Screens the fan and heater at the back of an incubator chamber and steers the air: in at the middle, back out warm at both sides. Datum: middle of its front face.
- Chamber: 550 mm square with 35 mm corners, rear wall 40 mm behind the datum. It goes in from the front, between side ledges 534 mm apart and, 238 mm above the middle, 6 mm pins whose tips are 530 mm apart.
- Four posts with M5 threads at (±200, ±200).
- Impeller: 150 mm across, on centre, blade tips 6 mm behind the datum. No finger may reach it.
- A 4 mm sensor comes through at (0, -85); a connector snaps into a 30 x 14 mm opening at (160, -204).
- Shelves with 20 kg on them get shoved against it at any height.
- 120 °C, ethanol. 600 a year.

A flat sheet on four posts would bow when a shelf hits its edge, and the blades are only 5 mm behind it. So I fold both sides back 39.5 mm. They end 0.5 mm short of the rear wall and meet it long before the sheet reaches the fan.

The width is set by the way in: 532 mm passes the ledges with 1 mm a side. The height is 546 mm, and the folded sides are 470 mm long, so they stay clear of the chamber's round corners and end 0.3 mm below the pins. Held 1 mm low on the way in, they pass with 1.3 mm.

Air enters through 24 radial slots, 44 x 4 mm. Wider ones wouldn't surely keep a fingertip off the blades: ISO 13857 asks for 10 mm behind a slot of 4 to 6 mm, and they are 6 mm behind the front face. At 4 mm, the slots' upper limit, 2 mm is enough. The air leaves through 48 upright slots of 28 x 8 mm in two double columns. That is about 4,100 mm² in and 10,100 mm² out, so the warm air comes back slower than it went in.

It is 0.91 mm 304 stainless, laser-cut, folded and passivated. The post and sensor holes are 5.5 mm.

The part in CadQuery (millimetres):

```python
"""Baffle. Its sides are folded back to the rear wall, so that a shelf can't push it into the fan."""

import cadquery as cq

THIN = 0.91
WIDTH = 700
FOOT_H = 20
MID = FOOT_H + WIDTH / 2
CHAMBER = 550
CHAMBER_R = 35
BAFFLE_Y = 484
REAR_Y = 524
WALL_X = CHAMBER / 2
WALL_H = CHAMBER - 2 * CHAMBER_R - 10
LEDGE_H = 8
CREST_X = WALL_X - LEDGE_H
POSTS = [(x, y) for x in (-200, 200) for y in (-200, 200)]
SENSOR_AT = (0, -85)
CONNECTOR_AT = (160, 166 - MID)
CONNECTOR = (30, 14)


def folded(width, depth, r):
    """A block below z = 0, with its left and right top edges rounded."""
    return (
        cq.Workplane("XY", origin=(0, 0, -depth))
        .box(width, WALL_H, depth, centered=(True, True, False))
        .edges("|Y and >Z")
        .fillet(r)
    )


x = CREST_X - 1
depth = REAR_Y - BAFFLE_Y - 0.5

plate = (
    cq.Workplane("XY")
    .rect(2 * (x - 2 * THIN), CHAMBER - 4)
    .extrude(-THIN)
    .edges("|Z")
    .fillet(CHAMBER_R - 2)
)
inside = folded(2 * (x - THIN), depth - THIN, THIN).translate((0, 0, -THIN))
sides = folded(2 * x, depth, 2 * THIN).cut(inside)

openings = (
    cq.Workplane("XY")
    .rarray(490 - 20, 40, 2, 12)  # warm air out
    .slot2D(28, 8, 90)
    .rarray(490 + 20, 40, 2, 12)
    .slot2D(28, 8, 90)
    .polarArray(45, 0, 360, 24)  # fan intake
    .slot2D(44, 4)  # no wider, to keep fingertips off the blades
    .pushPoints([CONNECTOR_AT])
    .rect(*CONNECTOR)
    .pushPoints([*POSTS, SENSOR_AT])
    .circle(5.5 / 2)
    .extrude(-THIN)
)

baffle = plate.union(sides).cut(openings)

result = baffle
```
